A satellite antenna of 50 g stands on a slim mast beside a drone's hull. The mast is held at deck level, and its lower end needs a second hold so that it doesn't sway with the rotors.

Measured from the mast's axis:

- Mast: 8 mm tube. The antenna is 231 mm above the deck. The hull's flat underside is 58 mm below the deck.
- Hull: two M3 screws in its underside, 83 mm inboard and 60 mm to either side.
- The mast passes down beyond the hull's underside, with its cable inside.
- The first sway mode must lie above 30 Hz, the rotors' speed in hover.
- Side load at the antenna: 1.5 N.
- Outdoors, wet. Sixty a year.

The mast's foot has to be held sideways in every direction, and a flat plate is very stiff in its own plane. I cut a V from 2 mm 6061 by laser: two arms run from the screws and meet round the mast. Spread 120 mm apart at the hull, they resist sway fore and aft as a triangle, and sway inboard and outboard along their length.

The load is small. With the holds 58 mm apart, 1.5 N at the antenna gives 1.5 × 231 / 58 = 6 N here. Stiffness is what counts: I estimate a first mode near 37 Hz, to be confirmed by a tap test.

The arms widen from 12 mm at the screws to 18 mm at the mast. The hole is 8.1 mm, so the tube can be bonded in without play. The open middle saves weight, and a 4 mm radius eases the inner corner. The part stays flat and needs no bending.

The model, in CadQuery:

```python
"""Mast stay. The origin is the hull's centre, not the mast's axis, which stands at x = 291; z is up, and the top face lies on the hull."""

from math import acos, atan2, cos, hypot, sin
import cadquery as cq

CLEAR = {3: 3.4, 4: 4.5, 5: 5.5, 6: 6.6}
SKIRT_SCREWS = [(s * a, t * b) for a, b in ((60, 208), (208, 60)) for s in (1, -1) for t in (1, -1)]
MAST_X = 291
MAST_D = 8
STAY_T = 2


def belt(*circles):
    """The outline of a taut belt round circles (x, y, r), listed anticlockwise; r = 0 is a corner."""
    spans = []
    for (ax, ay, ar), (bx, by, br) in zip(circles, circles[1:] + circles[:1]):
        out = atan2(by - ay, bx - ax) - acos((ar - br) / hypot(bx - ax, by - ay))
        spans.append(((ax + ar * cos(out), ay + ar * sin(out)), (bx + br * cos(out), by + br * sin(out)), br))
    outline = cq.Workplane("XY").moveTo(*spans[0][0])
    for (_, b, r), (c, _, _) in zip(spans, spans[1:] + spans[:1]):
        outline = outline.lineTo(*b)
        if r:
            outline = outline.tangentArcPoint(c, relative=False)
    return outline.close()


STAY_SCREWS = SKIRT_SCREWS[4:6]
MAST_BORE = MAST_D + 0.1

arms = [belt((*screw, 6), (MAST_X, 0, 9)).extrude(STAY_T) for screw in STAY_SCREWS]

result = (
    arms[0]
    .union(arms[1])
    .edges("|Z")
    .edges(cq.selectors.NearestToPointSelector((MAST_X - 15, 0, STAY_T / 2)))
    .fillet(4)
    .copyWorkplane(cq.Workplane("XY", origin=(0, 0, STAY_T)))
    .pushPoints(STAY_SCREWS)
    .hole(CLEAR[3])
    .copyWorkplane(cq.Workplane("XY", origin=(0, 0, STAY_T)))
    .pushPoints([(MAST_X, 0)])
    .hole(MAST_BORE)
)
```
